A rover's wheel hangs from a steered head above it. Two of these parts, one on each side, join the head to the motor mount at the wheel's inner face. Coordinates: x from the steering axis, z from the ground.

- Their inner faces are 70 mm apart, 35 mm each side of the axle.
- Head: M5 threads at (−20, 246) and (14, 246).
- Motor mount: M5 threads at (−99, 127) and (−99, 93).
- Round ties between the pair: M4 threads at (−85, 229) and (−99, 165).
- Tyre: 220 mm over its lugs, x −75 to 75, axle at z 110. It turns and must not touch.
- A fixed gear pan lies above, from z 264.
- Load: 331 N upward on each part, at x = 0, in a jolt.
- Dry sand; eight a year.

All the fixing points lie in one plane, so a flat part will do: 4 mm 6061, cut by laser. Left and right are the same piece.

The strip is 34 mm wide and curves from the head down to the mount. It is narrowest in the bend, 30.7 mm, where a tie's 4.5 mm hole also passes. There the load has an 85 mm lever, and the stress is 331 × 85 / 626 mm³ = 45 MPa, against about 240 MPa proof.

The tyre's shoulder limits the inside of the bend. With a 28 mm radius the lugs pass about 3 mm away; a 40 mm radius would touch them. The outer bend has 70 mm. The top edge at z 263 stays 1 mm under the gear pan, and the foot is round about the lowest screw. Holes are 5.5 and 4.5 mm, for M5 and M4.

The model, in FreeCAD:

```python
"""Fork plate, drawn flat: x from the steering axis, y is the height from the ground, z the thickness."""

import math

import FreeCAD as App
import Part
from FreeCAD import Vector

PLATE = 4
CLEAR = {3: 3.4, 4: 4.5, 5: 5.5, 6: 6.6, 8: 8.4}


def both(v):
    return -v, v


AXLE_Z = 110
MOUNT_Z = -99
MOUNT_HOLES = both(17)
FORK_W = 34
FORK_TOP = 263
FORK_BEND = (70, 28)
HEAD_X, HEAD_HOLES = (-30, 24), (-20, 14)
SPACER_AT = [(-85, 229), (MOUNT_Z, 165)]


def line(x1, y1, x2, y2):
    return Part.makeLine(Vector(x1, y1, 0), Vector(x2, y2, 0))


def corner(x, y, dx, dy):
    """Arc that rounds the square corner at x, y; dx and dy are the radius, signed towards the centre."""
    k = 1 - math.sqrt(0.5)
    return Part.Arc(Vector(x + dx, y, 0), Vector(x + k * dx, y + k * dy, 0), Vector(x, y + dy, 0)).toShape()


def plate(outline, thickness, *patterns):
    """A flat piece with patterns (diameter, points) of through holes."""
    part = outline.extrude(Vector(0, 0, thickness))
    holes = [
        Part.makeCylinder(d / 2, thickness + 2, Vector(x, y, -1))
        for d, points in patterns
        for x, y in points
    ]
    return part.cut(holes)


FORK_SCREWS = [(x, FORK_TOP - FORK_W / 2) for x in HEAD_HOLES] + [(MOUNT_Z, AXLE_Z + z) for z in MOUNT_HOLES]

outer, inner, foot, chin = MOUNT_Z - FORK_W / 2, MOUNT_Z + FORK_W / 2, AXLE_Z + MOUNT_HOLES[0], FORK_TOP - FORK_W
end = HEAD_X[1]
END_R = 4
edges = [
    line(end - END_R, FORK_TOP, outer + FORK_BEND[0], FORK_TOP),
    corner(outer, FORK_TOP, FORK_BEND[0], -FORK_BEND[0]),
    line(outer, FORK_TOP - FORK_BEND[0], outer, foot),
    Part.Arc(Vector(outer, foot, 0), Vector(MOUNT_Z, foot - FORK_W / 2, 0), Vector(inner, foot, 0)).toShape(),
    line(inner, foot, inner, chin - FORK_BEND[1]),
    corner(inner, chin, FORK_BEND[1], -FORK_BEND[1]),
    line(inner + FORK_BEND[1], chin, end - END_R, chin),
    corner(end, chin, -END_R, END_R),
    line(end, chin + END_R, end, FORK_TOP - END_R),
    corner(end, FORK_TOP, -END_R, -END_R),
]
outline = Part.Face(Part.Wire(edges))

result = plate(outline, PLATE, (CLEAR[5], FORK_SCREWS), (CLEAR[4], SPACER_AT))
Part.show(result)
```
